- Gathers the torque of three planets and passes it to the next sun gear.
- Datum: face of a fixed plate, z toward the planets.
- Planet pins: 7 mm shanks on a 51 mm circle, 120° apart, held from one side only. The planets' thrust washers, 15 mm across, run at z = 8.
- Next sun: its end from z = 1 to 8 has 17 involute teeth of module 1.5, 20°, turned down to 27 mm over the tips, with a root circle of 21.75 mm.
- A fixed ring with an 83 mm bore surrounds the stage.
- Worst torque 48 Nm, when the brake holds; about 500 rpm in grease.
- 300 a year.

Between the fixed plate and the washers there are 8 mm. I use 7 and keep 1 mm of running clearance.

The pins stand out from one side, so their holes need length and a hard grip. Each carries 48 / 0.0255 / 3 = 630 N. A plain disc of 42CrMo4 takes pressed pins well, and its three holes are reamed in one set-up to share the load evenly. A 68 mm outside leaves 5 mm of metal beyond each hole.

The torque leaves through a broached spline that matches the sun's own teeth, so the sun needs no second tooth form. The bore is 24 mm and the tooth gaps reach 27 mm, a 1.5 mm bearing height. On 17 flanks, 7 mm long, 48 Nm gives about 21 MPa. The gap's outer circle is 27.00 mm, so sun tips ground slightly over size centre the carrier with a press fit.

CAD program (FreeCAD, mm):

```python
"""First carrier. The fixed plate's face lies at z = 18 here, so the disc runs from z = 19 to 26."""

import math
import FreeCAD as App
import Part
from FreeCAD import Vector

LEAD_IN = 0.3  # chamfer at the mouth of a reamed hole


def polar(radius, angle):
    return radius * math.cos(math.radians(angle)), radius * math.sin(math.radians(angle))


def centres(a, b):
    return a[0] * (a[1] + b[1]) / 2


# Gears: module, teeth, backlash
SUN_1 = (1, 17, 0.06)
PLANET_1 = (1, 34, 0.06)
SUN_2 = (1.5, 17, 0.08)
PLANET_ANGLES = (0, 120, 240)
CARRIER_X, CARRIER_T, CARRIER_D, SPLINE_D = 19, 7, 68, 27
CARRIER_FACE = CARRIER_X + CARRIER_T
CARRIER_EDGE = 0.5
PIN_1_SHANK_D = 7
PINS_1 = [polar(centres(SUN_1, PLANET_1), a) for a in PLANET_ANGLES]
SPLINE_BORE, SPLINE_PLAY = 24, 0.04
CARRIER = [
    (SPLINE_BORE, CARRIER_X),
    (CARRIER_D - 2 * CARRIER_EDGE, CARRIER_X),
    (CARRIER_D, CARRIER_X + CARRIER_EDGE),
    (CARRIER_D, CARRIER_FACE - CARRIER_EDGE),
    (CARRIER_D - 2 * CARRIER_EDGE, CARRIER_FACE),
    (SPLINE_BORE, CARRIER_FACE),
]


def turned(section):
    """Revolves a half section, given as (diameter, z), about the z axis."""
    points = [Vector(d / 2, 0, z) for d, z in section]
    face = Part.Face(Part.makePolygon(points + points[:1]))
    return face.revolve(Vector(0, 0, 0), Vector(0, 0, 1), 360)


def hole_cutter(d, depth):
    """One reamed hole, from z = 0 downward."""
    return turned([(0, 0), (d + 2 * LEAD_IN, 0), (d, -LEAD_IN), (d, -depth), (0, -depth)])


def flank(module, teeth, backlash):
    """(radius, half the tooth's angle) along the involute, from its start to the tip."""
    pitch_r = module * teeth / 2
    base_r = pitch_r * math.cos(math.radians(20))
    low, high = pitch_r - 1.25 * module, pitch_r + 1.05 * module
    thickness = math.pi * module / 2 - backlash

    def involute(r):
        return math.sqrt(max((r / base_r) ** 2 - 1, 0)) - math.acos(min(base_r / r, 1))

    start = max(low, base_r)
    radii = [start + (high - start) * k / 4 for k in range(5)]
    return [(r, math.degrees(thickness / 2 / pitch_r + involute(pitch_r) - involute(r))) for r in radii]


def carrier_spline():
    """The second sun's own teeth, with their tips turned down."""
    module, teeth, backlash = SUN_2
    side = flank(module, teeth, backlash - SPLINE_PLAY)
    right, left = [[Vector(*polar(r, hand * a), 0) for r, a in side] for hand in (-1, 1)]
    curves = []
    for points in (right, left):
        curve = Part.BSplineCurve()
        curve.interpolate(points)
        curves.append(curve.toShape())
    # The flanks start inside the bore, so a straight line closes the tooth there
    outline = Part.Wire([
        curves[0],
        Part.LineSegment(right[-1], left[-1]).toShape(),
        curves[1],
        Part.LineSegment(left[0], right[0]).toShape(),
    ])
    tooth = Part.Face(outline).extrude(Vector(0, 0, CARRIER_FACE + 1))
    # The cylinder's seam is kept away from the tooth
    tips = Part.makeCylinder(SPLINE_D / 2, CARRIER_FACE + 1).rotated(Vector(0, 0, 0), Vector(0, 0, 1), 180)
    tooth = tooth.common(tips)
    return [tooth.rotated(Vector(0, 0, 0), Vector(0, 0, 1), k * 360 / teeth) for k in range(teeth)]


carrier = turned(CARRIER)
pin_hole = hole_cutter(PIN_1_SHANK_D, CARRIER_T)
carrier = carrier.cut([pin_hole.translated(Vector(x, y, CARRIER_FACE)) for x, y in PINS_1])
carrier = carrier.cut(carrier_spline())

result = carrier
Part.show(result)
```
